- Purpose: the fixed abutment for a screw that pushes a motor base along to tension a roller chain.
- It stands on a level 8 mm steel plate, whose top is the datum.
- The motor base is 12 mm thick, lies on the same plate and slides 20 mm. The screw pushes on its rear edge.
- The screw is M12 with a hexagon head 18 mm across flats. The head turns above the plate, behind the lug; a thin counter nut locks against the lug's rear face.
- Four clamp bolts normally hold the base. If they slip, the screw takes the chain's full pull: 5.5 kN.
- Outdoor machine, painted frame.
- One per machine, 300 a year.

The screw's height is the first thing to settle. Its head measures 10.4 mm from axis to corner, so the axis must be higher than that to turn over the plate. The base's edge is only 12 mm high, so the axis can't rise much either. At 11 mm the head clears by 0.6 mm and the screw's tip still bears on 7 mm of the edge.

The lug is a 12 mm S355 plate, laser cut, tapped M12 and welded upright. Twelve millimetres gives one diameter of thread. At 5.5 kN the foot sees 5.5 kN × 11 mm = 60.5 Nm, and the 44 mm width keeps that to 57 MPa. The weld runs along the front and the two ends of the foot. The rear stays bare: the counter nut's corners come within 0.6 mm of the plate, and a fillet there would keep the nut off the lug's face. The pull opens the front of the foot, so that is the side that needs the weld. Its throat is 3 mm, because the thread starts 5 mm above the plate and the leg, 4.2 mm, must stay below it. Tipping about its rear edge, the foot lifts the front weld with 60.5 Nm / 12 mm = 5.0 kN; together with the 5.5 kN pull that makes 7.4 kN, or 56 MPa on 44 × 3 mm, even without the ends.

It is 25 mm high, which leaves 8 mm of steel above the thread. The top corners are rounded to 8 mm.

The model, in CadQuery:

```python
"""Jack lug, drawn lying flat: y = 0 is its foot on the plate, y points up the lug and z runs through its thickness.

JACK_Z and DECK_TOP are heights above the underside of the 70 mm tubes that carry the plate.
"""

import cadquery as cq

CRADLE_TUBE = (40, 70, 4)
PLATE = 8
BASE = 12
CRADLE_TOP = CRADLE_TUBE[1]
DECK_TOP = CRADLE_TOP + PLATE
JACK_Z = 89
t = BASE
corners = [(-22, 0), (22, 0), (22, 25), (-22, 25)]
corner_radius = 8
hole_diameter = 12

result = (
    cq.Workplane("XY")
    .polyline(corners)
    .close()
    .extrude(t)
    .edges("|Z and >Y")
    .fillet(corner_radius)
    .cut(
        cq.Workplane("XY")
        .center(0, JACK_Z - DECK_TOP)
        .circle(hole_diameter / 2)
        .extrude(t)
    )
)
```
